A flat three-core lead leaves a small plastic housing and needs a seal that also holds it. Sizes are from the lead's axis, in the wall's outer face.

- The lead has three cores of 1.2 mm, side by side at 1.2 mm.
- The wall is 1.05 mm thick. Its notch is open at the top, from -1.4 to +3.0 mm high. At its top it is 5.0 mm wide at the inner face. It widens outwards by 15 degrees a side and narrows downwards by 3 degrees a side. Another housing part closes it from above.
- Nothing but the lead may stand out of the wall.
- Inside there is 2 mm of depth behind the wall, 3.8 mm above the axis and 2.5 mm below it, but only 1.6 mm below it beyond 2.2 mm to either side. Two screw bosses leave 5.9 mm of width.
- Customers pull the lead and push it back in. Neither may reach the solder joints.
- It keeps out dust from -20 to +60 °C.
- 100,000 a year.

Pull and push need separate stops, and only the inside has room for a flange. The flange is 5.8 mm wide and 1.2 mm thick, so it catches 0.4 mm of wall on each side when the lead is pulled. Against a push, the neck fills the notch's dovetail and can't go inwards. Its outer face is set back by 0.2 mm, as a flush one wouldn't stay so: squeezed by 0.5 mm, the neck would displace 0.5 x 5.3 x 1.05 = 2.8 mm³, which over the 20 mm² of that face is a bulge of up to 0.14 mm. Set back, the neck fills 0.85 mm of the wall and bulges by up to 0.5 x 5.2 x 0.85 / 19 = 0.12 mm, so it stays inside. Over that length the dovetail still widens by 0.23 mm a side.

The neck is 4.9 mm high in a 4.4 mm notch. Closing the housing squeezes it by 0.5 mm, which seals it and tightens it on the lead. The grommet is moulded onto the lead, so its slot is the outline of the three cores, 3.6 x 1.2 mm. The TPE also fills the grooves between them, which isn't drawn.

Both stops hold only the grommet, and friction is too weak to hold the lead in it. In a separate grommet with a slot of 3.5 x 1.05 mm, squeeze and slot together would press 0.65 mm into 3.85 mm of TPE, or 17%. At a modulus of 4 MPa this is 0.7 MPa on 2 x 3.6 x 1.05 = 7.6 mm², so the lead would slide at about 5 N even with a friction of 1, while a tug is easily 20 N. The grommet is therefore moulded onto the lead over its whole length of 2.1 mm, in a TPE of about 80 Shore A that bonds to the cores' insulation. The 20 N then load some 18 mm² of bond with 1.1 MPa. The flange's two sides pass them on to the wall over 2 x 1.2 x 4.4 = 10.6 mm² in shear, at 1.9 MPa, a fraction of what such a TPE bears.

This needs a soft material that moulds quickly, so it is TPE, injection moulded. The lead lies in the mould and forms the slot, so no slide is needed.

CAD program (CadQuery, mm):

```python
"""Grommet. Its origin lies on the lead, in the outer face of the end wall."""

from math import radians, tan
import cadquery as cq

WALL = 1.0
SEAM_LOW = 6.6
LOW_WALL = 1.05  # thickness of the housing's wall
BREAK = 0.1
SHUT_OFF = 3
NECK_W, NECK_H, DOVETAIL, FLANGE, FLANGE_T = 5, 4.4, 15, 0.4, 1.2  # its flange takes a pull, its dovetail a push
NECK_SQUEEZE, SLOT_W, SLOT_H = 0.5, 3.6, 1.2  # the case squeezes the neck; the slot is the outline of the lead, which the grommet is moulded onto
SET_BACK = 0.2  # of the outer face, so the squeezed neck doesn't bulge out of the wall
LEAD_Z = 3.6


def drafted(outline, start, end, angle):
    """A prism of the outline between two heights that narrows away from the first."""
    return cq.Workplane("XY", origin=(0, 0, start)).polyline(outline).close().extrude(end - start, taper=angle)


def neck_plan(start, end):
    """The grommet's dovetail between two distances outward from the outer face of the end wall; it widens outward."""
    inner, outer = (NECK_W / 2 + (LOW_WALL + x) * tan(radians(DOVETAIL)) for x in (start, end))
    return [(start, -inner), (end, -outer), (end, outer), (start, inner)]


top, inside = SEAM_LOW - LEAD_Z, -WALL - BREAK

neck = drafted(neck_plan(inside - FLANGE_T / 2, FLANGE_T), top + NECK_SQUEEZE, top - NECK_H, SHUT_OFF)
outside = cq.Workplane("YZ", origin=(-SET_BACK, 0, 0)).rect(4 * NECK_W, 4 * NECK_W).extrude(2 * NECK_W)

flange = (
    cq.Workplane("YZ", origin=(inside, 0, top + (NECK_SQUEEZE - NECK_H) / 2))
    .rect(NECK_W + 2 * FLANGE, NECK_H + NECK_SQUEEZE + 2 * BREAK)
    .extrude(-FLANGE_T)
    .edges("|X")
    .fillet(FLANGE)
)

lead = cq.Workplane("YZ").slot2D(SLOT_W, SLOT_H).extrude(inside - FLANGE_T)

result = neck.cut(outside).union(flange).cut(lead)
```
